A lifting unit stands on our vehicle's 4 mm base plate, which is too thin to carry it alone. I need a cross member for each end of the unit, 400 a year, welded to the plate and running between two upright webs 640 mm apart. One drawing should serve both ends.

Worst load is 8 kN down, half of it 199 mm each side of the middle. Heights are from the top of the base plate. The webs have windows starting at 42, with rubber trim reaching down to 37.5. At the middle of one end, a gear 126 across turns above the member, with its underside at 65. Its hub, 38 in diameter, comes down to 57 and its screw head, 17.5 across, to 49.

The gear limits the height, so I take what it leaves: a 6 mm S355 bar on edge, 62 high, which is 3 under the gear. Across the middle 48 mm it dips to 46, 3 below the screw head. Only one end needs the dip, but with it both bars are the same piece.

The dip is the weakest section. The moment there is 4 kN × 121 mm = 484 N m. Without any help from the base plate, the stress is 484,000 / (6 × 46² / 6) = 229 MPa, against a yield of 355. Welded on, the plate acts as a lower flange and brings it down.

Towards the webs the moment falls to nothing, so the top slopes to 36 and stays under the window trim. The lower corners are cut off by 6 to clear the weld between web and plate. The whole outline is one laser cut.

The model, in build123d:

```python
"""Bearer. With the base plate as its flange, it takes the lift's load to the long webs. Its ends clear their welds and trim.
Drawn lying flat: y is the height, and the base plate's top is at y = 30."""

from build123d import *

PLATE = 4
FLOOR = 30  # top of the base plate
WEB_X = 322
WINDOW_Z = (72, 195)
BEARER_T = 6
BEARER_TOP = 92
BEARER_DIP = 76
INNER_X = WEB_X - PLATE / 2

half = [(INNER_X - 6, FLOOR), (INNER_X, FLOOR + 6), (INNER_X, WINDOW_Z[0] - 6), (INNER_X - 80, BEARER_TOP), (50, BEARER_TOP), (24, BEARER_DIP)]
with BuildPart() as bearer:
    with BuildSketch():
        Polygon(*half, *[(-x, y) for x, y in half[::-1]], align=None)
    extrude(amount=BEARER_T / 2, both=True)

result = bearer.part
```
